A spring balancer holds up the lower arm of a 200 kg robot. This rod joins the piston, on which the springs press, to the fork that pulls on the arm.

Requirements, measured from the rod's seat in the piston:
- Piston: a socket 40.2 mm in bore and 20 deep; behind the seat, 26 of steel with a 22 hole.
- Fork: a flat seat at 710, 25 thick, with a 22 hole on the axis.
- Between them the rod slides 260 through a PTFE-lined bush of 40.1 bore and a rubber wiper.
- Pull: 17 kN at rest, 31.4 kN at full stroke, never a push. Both ends are pivoted, so there is little side load.
- Abrasive dust outside the wiper.
- Both ends must come apart for service. Two jacking bolts in the balancer's rear lid can hold the piston against the springs. An M20 draw bar, screwed into the rod's fork end in place of the fork, pulls the springs in and lets them out.
- Yearly need: 24.

The pull is modest for a 40 mm bar, so wear and the end joints decide this rod. I turn it from steel C45 at one diameter between its chamfered ends: it then enters the piston's socket, slides through the bush and meets the fork with no step to concentrate stress.

Each end has an M20 thread 36 deep, for a screw through the 22 hole of its neighbour. At 31.4 kN a screw sees 31,400 / 245 = 128 MPa. The ring of rod round the thread has 942 mm² and sees 33 MPa, or at most 43 in the fork end's chamfer, where 724 mm² are left. Blind threads keep the outside plain, and the one at the fork end also takes the draw bar.

Neither screw may be undone under load, for the springs pull with 17 kN even at rest. The fork's screw comes out only while the jacking bolts hold the piston. The piston's comes out only after the draw bar has taken the load, the lid is off and the springs have been let out until they are slack, 311 mm beyond rest.

Hard chrome on the running surface resists the grit that gets to the wiper; the threads are masked.

The fork end goes in first through bush and wiper. The bush leaves it only 0.05 mm a side, so a sharp edge would cut the lining and the rubber lip. That end therefore has a chamfer 5 mm long at 20° to the axis, smoothed before plating. It leaves a face 36.4 mm across for the fork's seat. With the balancer at rest the chamfer begins 3.8 mm outside the wiper, so the lip always runs on the full 40 mm. The piston end has a chamfer of 1 mm, to enter the socket and clear the corner at its bottom.

The model, in CadQuery:

```python
"""Balancer rod."""

import cadquery as cq

PITCH = 2.5
LEAD_IN = 1

BALANCER_ROD = 40
ROD_LENGTH = 710
ROD_CHAMFER = (1.82, 5)  # depth and length, 20 degrees to the axis: leads the fork end through bush and wiper; smoothed before plating
ROD_ENDS = (20, 36)  # tapped: diameter and depth of thread

r = BALANCER_ROD / 2
d, depth = ROD_ENDS

rod = (
    cq.Workplane("XZ")
    .polyline([
        (0, 0),
        (r - LEAD_IN, 0),
        (r, LEAD_IN),
        (r, ROD_LENGTH - ROD_CHAMFER[1]),
        (r - ROD_CHAMFER[0], ROD_LENGTH),
        (0, ROD_LENGTH),
    ])
    .close()
    .revolve(360, (0, 0), (0, 1))
)

for end in ("<Z", ">Z"):
    rod = rod.faces(end).workplane().cboreHole(d - PITCH, d, depth, depth + 2 * PITCH)

result = rod
```
